- Clamps two lamp glasses on the front of a crawler's lamp pod and shields them when the pod meets a wall.
- Datum: the pod's flat front face, at its centre; x across.
- The face is an oval, 104 × 50 mm with round ends. It has one M3 thread at each end, x = ±48.3, 8 mm deep.
- Glasses: 40 mm diameter, 3 mm thick, at x = ±22, each lying on the face over an O-ring on a 35.6 mm circle.
- A rubber ring, 36 mm bore and 2 mm cord, presses on each glass from the front. It should be squeezed to 1.4 mm.
- Light leaves through a 32 mm circle in each glass.
- Gas at up to 1 bar can creep in along a cable and push each glass outward with 100 N. Outside: sewage, grit, 10 m of water.
- 150 a year.

Only two screws hold both glasses, 96.6 mm apart, so stiffness counts. The gas pushes with 100 N at each glass, and the squeezed rubber presses harder still. Worked as a beam, the bezel in steel bows about 0.03 mm for every 100 N at each glass, little beside the 0.6 mm by which the rings are squeezed. Aluminium would bow nearly three times as much and dent at the first wall. It is milled from 303 stainless flat.

From behind, two pockets of 40.4 mm are 4.4 mm deep: 3 mm for the glass and 1.4 mm for the squeezed ring. A web of 3.6 mm stays between them. In front of each a lip 3.6 mm thick leaves the 32 mm window open.

The whole is 8 mm thick, so the glass lies 5 mm behind the front and a wall meets steel first.

The outer rim follows the pod's oval, 3 mm thick. The raised part is set in by 3 mm all round, with chamfered edges that slide off obstructions. The screw heads sit down on the rim's level, in recesses cut into the raised part.

The part in CadQuery (millimetres):

```python
"""Bezel."""

import cadquery as cq

POD_R = 25
POD_HALF = 27
LAMP_Y = 22
LAMP_D = 32
LAMP_GLASS_D = 40
LAMP_GLASS_T = 3
GLASS_CUSHION = 1.4
BEZEL_T, BEZEL_RIM, BEZEL_SCREW_Y = 8, 3, 48.3
CLEARANCE = {1.6: 1.8, 2: 2.4, 2.5: 2.9, 3: 3.4, 4: 4.5, 5: 5.5, 6: 6.6}
SIDES = (-1, 1)


def oval(plane, grow=0.0):
    width = 2 * (POD_R + grow)
    return plane.slot2D(2 * POD_HALF + width, width)


bezel = oval(cq.Workplane("XY")).extrude(BEZEL_RIM).faces(">Z").edges().chamfer(1)
bezel = (
    oval(bezel.faces(">Z").workplane(), -3)
    .extrude(BEZEL_T - BEZEL_RIM)
    .faces(">Z")
    .edges()
    .chamfer(2)
)
bezel = (
    bezel.faces(">Z")
    .workplane(origin=(0, 0, BEZEL_T))
    .pushPoints([(s * BEZEL_SCREW_Y, 0) for s in SIDES])
    .cboreHole(CLEARANCE[3], 6.5, BEZEL_T - BEZEL_RIM)
)
bezel = (
    bezel.faces("<Z")
    .workplane(origin=(0, 0, 0))
    .pushPoints([(s * LAMP_Y, 0) for s in SIDES])
    .cboreHole(LAMP_D, LAMP_GLASS_D + 0.4, LAMP_GLASS_T + GLASS_CUSHION)
)

result = bezel
```
